Under a transformer's cover, a nut on each low-voltage stem pushes upward to hold a porcelain ring in place. The nut is too small for the ring's pad, so a part is needed to carry its force outward.

Everything is centred on the stem, which is 42 mm across and carries 1443 A at 50 Hz. The nut's flat face ends at a diameter of 66.3 mm. The pad is pressboard, 2 mm thick, with a 71 mm bore and 92 mm outside, and is glued to the porcelain's end. Inside the pad's bore the porcelain has a keyway and must not be touched.

The force is steady. It is what squeezes the bushing's rubber gasket from 3 to 2.4 mm and its stem seal from 6 to 4.8 mm. The place is under oil, whose mean reaches 80 °C; here, just under the cover, it is hottest, so allow 100 °C. Three stems a transformer make 900 a year.

Between the nut's edge and the pad's bore there is a step of (71 - 66.3) / 2 = 2.4 mm, so the nut's face alone would miss the pad. A flat ring bridges that step.

It is brass, because the ring surrounds 1443 A of alternating current and magnetic steel would heat there. A flat ring needs only an outline, so it is laser-cut from plate, tumbled to take off the burr, and tinned.

The outside is 92 mm, so the whole pad is loaded and the porcelain is pressed evenly on its rim. The thickness is 7.94 mm. From the nut's edge to the middle of the pad is 40.75 - 33.15 = 7.6 mm, so the ring is about as thick as its overhang is long and hardly dishes. The pad's 2 mm keeps it off the porcelain inside. The 43 mm bore slides over the stem's thread with 1 mm to spare.

The model, in CadQuery:

```python
"""LV thrust washer. It carries the nut's force out to the pad under the lower porcelain's rim."""

import cadquery as cq

LV = dict(stem=42, foot=92)
THRUST_T = 7.94
outside = LV["foot"]
bore = LV["stem"] + 1
height = THRUST_T

result = cq.Workplane("XY").circle(outside / 2).circle(bore / 2).extrude(height)
```
